At the rear of a servo motor a small magnet turns under an angle sensor. This part carries the magnet on the shaft.

Measured from the shaft's last shoulder:
- The steel shaft ends in a stub 7.97 in diameter and 6 long; the shoulder is 14 across.
- The magnet is a disc 6 x 2.5, magnetised across. Its outer face must stand at 10, on the axis; the sensor board begins at 12.
- The steel must not lie against the magnet, or it draws off field.
- The part turns inside a 20 hole in the motor's end.
- 3,000 rpm, up to about 110 °C, no load but its own inertia.
- 30,000 a year.

The hub must not conduct the field, must run true and must be quick to make. Free-cutting brass, turned from bar, does all three.

It is 12 in diameter and 10 long, well inside the 20 hole. The 8.0 bore leaves 0.015 a side on the stub for retaining compound. It is 6.5 deep on a 6 mm stub, so the hub stops on the shoulder and not on the shaft's end; that sets the magnet's height.

The magnet's pocket is 6.1 across and 2.5 deep, which puts its face flush at 10. A 1 mm web stays between pocket and bore, and the magnet ends up 1.5 from the steel. A 4 mm hole through the web lets air out as the hub goes on. The shaft's bore is cut on the bar, the pocket after parting off.

The model, in FreeCAD:

```python
"""Encoder hub."""

import FreeCAD as App
import Part
from FreeCAD import Vector

HUB_D, HUB_L, HUB_BORE, HUB_SEAT, HUB_VENT, SENSE_D, SENSE_T = 12, 10, 8, 6.5, 4, 6, 2.5

pocket = SENSE_D / 2 + 0.05
corners = [(HUB_BORE / 2 + 0.3, 0), (HUB_D / 2 - 0.3, 0), (HUB_D / 2, 0.3), (HUB_D / 2, HUB_L), (pocket, HUB_L), (pocket, HUB_L - SENSE_T),
           (HUB_VENT / 2, HUB_L - SENSE_T), (HUB_VENT / 2, HUB_SEAT), (HUB_BORE / 2, HUB_SEAT), (HUB_BORE / 2, 0.3)]
points = [Vector(x, 0, z) for x, z in corners]
profile = Part.Face(Part.makePolygon(points + points[:1]))
hub = profile.revolve(Vector(0, 0, 0), Vector(0, 0, 1), 360)

result = hub
Part.show(result)
```
